A 17 mm cable trunk leaves a robot's inner arm downward along the elbow axis and must climb into the outer arm, 135 mm away; this part carries and covers it. Datum: elbow axis and the outer arm's seat face, heights downward. The seat has a 30 mm cable hole at 135 mm, 6.6 mm screw holes at 113 and 157, and 3 mm dowel holes at 133, 18.2 to each side. A liner with a 33 mm flange comes up the hole from below. The inner arm's underside is at 50; its screw heads fill a 101 mm circle down to 60, and a cable sleeve reaches 61. The inner arm is 116 mm wide, its end sweeps a radius of 82 mm, and it folds to 138.3° either way. Cables are laid in from below. The part bears no payload, only knocks in handling. 300 a year.

The shape is a hollow pan under the elbow with a slim post at one end, and at 300 a year that is a sand casting in A356 over a core. Walls are 5 mm, the floor 6 mm, and the outside leans by 1°. Below the cable hole, the 33.5 mm counterbore for the liner's flange thins the pan's walls to 3.5 mm.

The pan's top lies at 52, which leaves 2 mm under the arm. A 106 mm opening in it lets the screw heads turn. The pan is 50 mm high and open below, so the trunk can be laid in; a screwed lid closes it.

The post must not stop the elbow from folding. Its near edge stands 103 mm from the axis and is pointed toward it, so at 138.3° the arm's side still passes with nearly 8 mm.

Two M6 threads, 21 mm deep, hold the post from above. One dowel fits a round hole and the other a slot that points at it, so their spacing needn't be exact. The liner's flange seats at 57.

The model, in CadQuery:

```python
"""Elbow bridge. The origin lies on the elbow axis, 60 mm above the outer arm's seat face, and z points up."""

import math
import cadquery as cq


def polar(r, angle, x=0, y=0):
    return x + r * math.cos(math.radians(angle)), y + r * math.sin(math.radians(angle))


def pairs(*spots):
    return [(x, side * y) for x, y in spots for side in (1, -1)]


PITCH = {3: 0.5, 4: 0.7, 5: 0.8, 6: 1.0, 8: 1.25, 16: 2.0}
TAP_DRILL = {3: 2.5, 4: 3.3, 5: 4.2, 6: 5.0, 8: 6.8, 16: 14.0}
SLOT_ROOM = (1, 0.02)  # along and across the slot for the second dowel of a pair
CAST_DRAFT = 1
WELL_BORE = 106
BRIDGE_WALL = 5
BRIDGE_FLOOR = 6
ELBOW_R, ELBOW_Z, ELBOW_TOP = 69, -162, -112
ELBOW_KINK, ELBOW_TIP, ELBOW_TIP_R, ELBOW_HEEL, ELBOW_HEEL_R = (133, 25.5), 152, 12.5, 111.5, 8.5
RISER_X, RISER_BORE, RISER_SCREWS, RISER_DOWELS, RISER_DOWEL = 135, 30, [(113, 0), (157, 0)], pairs((133, 18.2)), (3, 10)
RISER_SEAT = -60
RISER_TOP = -34
RISER_THREAD = 21
LINER_FLANGE = 33
LINER_SEATS = (ELBOW_TOP - BRIDGE_FLOOR + 1, RISER_TOP)
ELBOW_LID_SCREWS = [*pairs((0, 62), (92, 33)), (-62, 0), (157, 0)]


def level(z):
    return cq.Workplane("XY", origin=(0, 0, z))


def rod(d, z0, z1, spots=((0, 0),)):
    return level(z0).pushPoints(list(spots)).circle(d / 2).extrude(z1 - z0)


def drill_depth(size, depth):
    return depth + 2.5 * PITCH[size]


def tapped(size, z, depth, spots):
    """Blind tapped holes from the face at z: downward, or upward for a negative depth."""
    drill = math.copysign(drill_depth(size, abs(depth)), depth)
    return rod(size, z, z - depth, spots).union(rod(TAP_DRILL[size], z, z - drill, spots))


def drafted(plan, z0, z1, angle):
    """A plan that narrows from z0 up toward z1."""
    return cq.Workplane("XY").add(plan).toPending().extrude(z1 - z0, taper=angle).translate((0, 0, z0))


def inset(plan, by):
    return plan.offset2D(-by, "intersection")[0]


def dowel_slot(dowels, d):
    """The first dowel of a pair sits in a round hole, the second in this slot, which points at the first."""
    return level(RISER_SEAT).pushPoints([dowels[1]]).slot2D(d + SLOT_ROOM[0], d + SLOT_ROOM[1], 90)


def tangent_point(centre_x, r, spot, side):
    """Where a line from the spot touches a circle on the x axis."""
    dx, dy = spot[0] - centre_x, spot[1]
    return polar(r, math.degrees(math.atan2(dy, dx) + side * math.acos(r / math.hypot(dx, dy))), centre_x)


def drop_plan(x, r):
    """A circle at x, drawn out over the kink to the elbow bridge's tip."""
    (ax, ay), (kx, ky), (bx, by) = tangent_point(x, r, ELBOW_KINK, 1), ELBOW_KINK, tangent_point(ELBOW_TIP, ELBOW_TIP_R, ELBOW_KINK, -1)
    outline = (
        cq.Workplane("XY")
        .moveTo(ax, ay)
        .threePointArc((x - r, 0), (ax, -ay))
        .lineTo(kx, -ky)
        .lineTo(bx, -by)
        .threePointArc((ELBOW_TIP + ELBOW_TIP_R, 0), (bx, by))
        .lineTo(kx, ky)
        .close()
        .val()
    )
    return outline.fillet2D(10, [v for v in outline.Vertices() if abs(v.X - kx) < 1e-6])


def is_sharp(edge, part):
    """Whether the two faces beside an edge meet at an angle."""
    a, b = [face.normalAt(edge.positionAt(0.5)) for face in edge.ancestors(part, "Face").Faces()]
    return a.getAngle(b) > 0.1


def elbow_body():
    post = (
        rod(4 * ELBOW_TIP, ELBOW_Z, ELBOW_TOP)
        .union(drafted(inset(drop_plan(ELBOW_HEEL, ELBOW_HEEL_R - 0.5), -0.5), ELBOW_TOP, RISER_SEAT, CAST_DRAFT))
        .edges()
        .filter(lambda e: abs(e.Center().z - ELBOW_TOP) < 1e-3 and e.Length() < ELBOW_TIP)
        .fillet(2.5)
    )
    body = drafted(drop_plan(0, ELBOW_R), ELBOW_Z, RISER_SEAT, CAST_DRAFT).intersect(post)
    return (
        body.edges()
        .filter(lambda e: ELBOW_Z + 1 < e.Center().z < RISER_SEAT - 1 and is_sharp(e, body.val()))
        .fillet(2)
    )


def elbow_room():
    """The hollow of the bridge, with a boss for each lid screw"""
    floor, corner = ELBOW_TOP - BRIDGE_FLOOR, 4.5
    opening = (
        cq.Sketch()
        .face(inset(drop_plan(0, ELBOW_R), BRIDGE_WALL + corner))
        .push(ELBOW_LID_SCREWS)
        .circle(5 + corner, mode="s")
        .reset()
        .clean()
        .wires()
        .val()
        .offset2D(corner, "arc")[0]
    )
    return (
        drafted(opening, ELBOW_Z, floor, CAST_DRAFT * 1.5)
        .edges()
        .filter(lambda e: abs(e.Center().z - floor) < 1e-3)
        .fillet(2.5)
    )


bridge = (
    elbow_body()
    .cut(elbow_room())
    .cut(rod(WELL_BORE, ELBOW_TOP, ELBOW_TOP - 2 * BRIDGE_FLOOR))
    .cut(rod(RISER_DOWEL[0], RISER_SEAT, RISER_SEAT - RISER_DOWEL[1] / 2 - 1, RISER_DOWELS[:1]))
    .cut(dowel_slot(RISER_DOWELS, RISER_DOWEL[0]).extrude(-RISER_DOWEL[1] / 2 - 1))
    .cut(rod(RISER_BORE, ELBOW_TOP - 2 * BRIDGE_FLOOR, 0, [(RISER_X, 0)]))
    .cut(rod(LINER_FLANGE + 0.5, ELBOW_Z, LINER_SEATS[0], [(RISER_X, 0)]))
    .cut(tapped(6, RISER_SEAT, RISER_THREAD, RISER_SCREWS))
    .cut(tapped(3, ELBOW_Z, -8, ELBOW_LID_SCREWS))
)

result = bridge
```
